- Inner wall of a toy's gearbox; holds motors and gear shafts. An identical wall faces it across z = 0.
- Datum: block centre at wheel-axle height; x lengthwise, y up, z outward.
- Two motors at (±8.55, -4.27): flats 15.1 mm apart across x, end bosses 6.1 mm, ends at z = 12.5. The one at -x has its tail here: its end cap, 5 mm long, is 14.1 mm across the flats, and two tags stand out of it toward -x, at y = 0.23 and -8.77.
- Steel pins, 2 mm: at (0, 4.5) from z = 13.4; at (0, -8) and (±14.19, -3.14) from z = 14.9. All enter together. Their gears start at z = 14.6, 18.3 and 22.1.
- Output gears at (±40, 0): 5 mm journals end at z = 12.5, shoulders at 14.1. Fitting an axle pushes inward with up to 60 N.
- Case: inside 108.9 mm long, y = -18.65 to 15.25, corner radius 1 mm; stop ribs at z = 13.9; screw posts 6.6 mm at (±27, -16.3), (±52, 13.1).
- 100,000 a year.

Motors and stop ribs leave the wall z = 12.5 to 13.9, so it is 1.4 mm thick. I mould it in ABS, with every feature drawn along z.

Cheeks 8 mm high hold the motors' flats with 0.1 mm of play at their feet and, through draft, 0.27 mm at their tips, which stops the cans from turning. At -x they reach past the end cap and hold the can by their last 3 mm. Blind bosses carry the pins and end 0.2 mm short of each gear. Their holes are 2.1 mm, so that four pins find their way in at once.

The push of a wheel axle would bend so thin a wall. A tubular strut behind each output gear therefore runs to z = 0.05 and meets the opposite wall's strut. Its thinnest section is about 24 mm², so 60 N makes 2.5 MPa. The strut's bore continues the 5.25 mm bearing.

The wall has 0.05 mm of room above and below. Notches round the screw posts guide it lengthwise, so its ends can stop 1 mm short of the case, clear of the rounded corners and of the gate's mark on one end.

The part in CadQuery (millimetres):

```python
"""Bulkhead. Carries one motor's nose and the other's tail, and the inner ends of the gears' pins."""

import math
import cadquery as cq

U = 8  # pitch of studs and holes
PLAY = 0.1  # each side of a brick stands this far inside the grid
DRAFT = 0.6
LEAN = math.tan(math.radians(DRAFT))


def size(n):
    return n * U - 2 * PLAY


def post(d, free, root, at):
    """A round boss or core pin that is d across at its free end."""
    length = abs(root - free)
    return cq.Solid.makeCone(d / 2 + LEAN * length, d / 2, length,
                             cq.Vector(at[0], at[1], root), cq.Vector(0, 0, free - root))


TYRE_D = 56
AXLE_Z = TYRE_D / 2
WHEELBASE = 80
DECK = 44.9  # top of the drive block
CASE_L, CASE_W, CASE_TOP, CASE_BOTTOM = size(14), size(7) / 2, DECK - AXLE_Z, -20.1
CASE_WALL, CASE_FLOOR = 1.3, CASE_W - 1.1
MODULE = 0.5
MOTOR_Z, PINION_Z, STEP_Z, IDLER_Z, OUTPUT_Z = 9, 10, 40, 50, 54  # teeth; both step gears are a wheel with a pinion
LAYERS = (14.6, 18.3, 22.1)  # where the three layers of greased wheels begin
GEAR_PIN = 2
GEAR_PIN_L = 12
INNER_BOSS = 3.8
INNER_SEAT = GEAR_PIN + PLAY  # the bulkhead's seats have room for four pins to enter at once
INNER_JOURNAL = 5
RUN = 0.25
MOTOR_FLATS = 15.1
MOTOR_L = 25
MOTOR_BOSS = 6.1
BULKHEAD, CHEEK = (MOTOR_L / 2, MOTOR_L / 2 + 1.4), (1.3, 7)
STRUT_D = 7.8
BULKHEAD_SHORT = 1  # its ends stop short of the case by this, clear of the gate's mark and the rounded corners; the screw bosses guide it along the case


def apart(*teeth):
    return sum(teeth) * MODULE / 2


SECOND_AT = (0, -8)
FIRST_AT = (0, SECOND_AT[1] + apart(PINION_Z, STEP_Z))
MOTOR_X = MOTOR_FLATS / 2 + 1
MOTOR_AT = (MOTOR_X, FIRST_AT[1] - math.sqrt(apart(MOTOR_Z, STEP_Z) ** 2 - MOTOR_X ** 2))


def idler_at(end):
    """In mesh with the second gear's pinion and with that end's output gear."""
    near, far, line = apart(PINION_Z, IDLER_Z), apart(IDLER_Z, OUTPUT_Z), math.hypot(WHEELBASE / 2, SECOND_AT[1])
    angle = math.atan2(-SECOND_AT[1], WHEELBASE / 2) + math.acos((near ** 2 + line ** 2 - far ** 2) / (2 * near * line))
    return end * near * math.cos(angle), SECOND_AT[1] + near * math.sin(angle)


GEAR_PINS = [(FIRST_AT, LAYERS[0]), (SECOND_AT, LAYERS[1]),
             *[(idler_at(end), LAYERS[2]) for end in (1, -1)]]  # place, and where its gear begins
AXLES = [(end * WHEELBASE / 2, 0) for end in (1, -1)]
END_PLAY = 0.2
BOSS_D = 6.3
CASE_SCREWS = [(27, -16.3), (-52, 13.1)]  # the other half's screws come in at -x


def pin_foot(start):
    """The inner end of the pin whose gear begins at start."""
    return min(start - 1.2, CASE_FLOOR + PLAY - GEAR_PIN_L)


low, high = BULKHEAD
gap = CASE_WALL + LEAN * high + 0.05
cheek_x, bore = MOTOR_X + (MOTOR_FLATS + CHEEK[0] + PLAY) / 2, INNER_JOURNAL + RUN
bottom, top = CASE_BOTTOM + gap, CASE_TOP - gap - 0.2

base = cq.Workplane("XY", origin=(0, 0, low))
screws = base.pushPoints([(side * x, y) for x, y in CASE_SCREWS for side in (1, -1)])
motors = base.pushPoints([(side * MOTOR_X, MOTOR_AT[1]) for side in (1, -1)])
wall = (
    cq.Workplane("XY", origin=(0, bottom, low))
    .box(CASE_L - 2 * (gap + BULKHEAD_SHORT), top - bottom, high - low, centered=(True, False, False))
    .cut(screws.rect(BOSS_D + 0.6, BOSS_D + 0.6).extrude(U))
    .cut(motors.circle(MOTOR_BOSS / 2 + 0.05).extrude(U))
)

# cheeks for the motors' flats
for x, thick in ((0, 2 * MOTOR_X - MOTOR_FLATS - PLAY), (cheek_x, CHEEK[0]), (-cheek_x, CHEEK[0])):
    cheek = (
        cq.Workplane("XY", origin=(x, MOTOR_AT[1], low))
        .transformed(rotate=(180, 0, 0))
        .rect(thick, CHEEK[1])
        .extrude(U, taper=DRAFT)
    )
    wall = wall.union(cheek)

for at, start in GEAR_PINS:
    wall = wall.union(cq.Workplane(obj=post(INNER_BOSS, start - END_PLAY, high, at)))
    wall = wall.cut(cq.Workplane(obj=post(INNER_SEAT, pin_foot(start) - PLAY, start, at)))

# struts meet the other bulkhead's, and back the output gears when the axles are pressed in
for at in AXLES:
    wall = wall.union(cq.Workplane(obj=post(STRUT_D, PLAY / 2, low, at)))
    wall = wall.cut(cq.Workplane(obj=post(bore, low, 0, at)))
wall = wall.cut(base.pushPoints(AXLES).circle(bore / 2).extrude(U))

result = wall
```
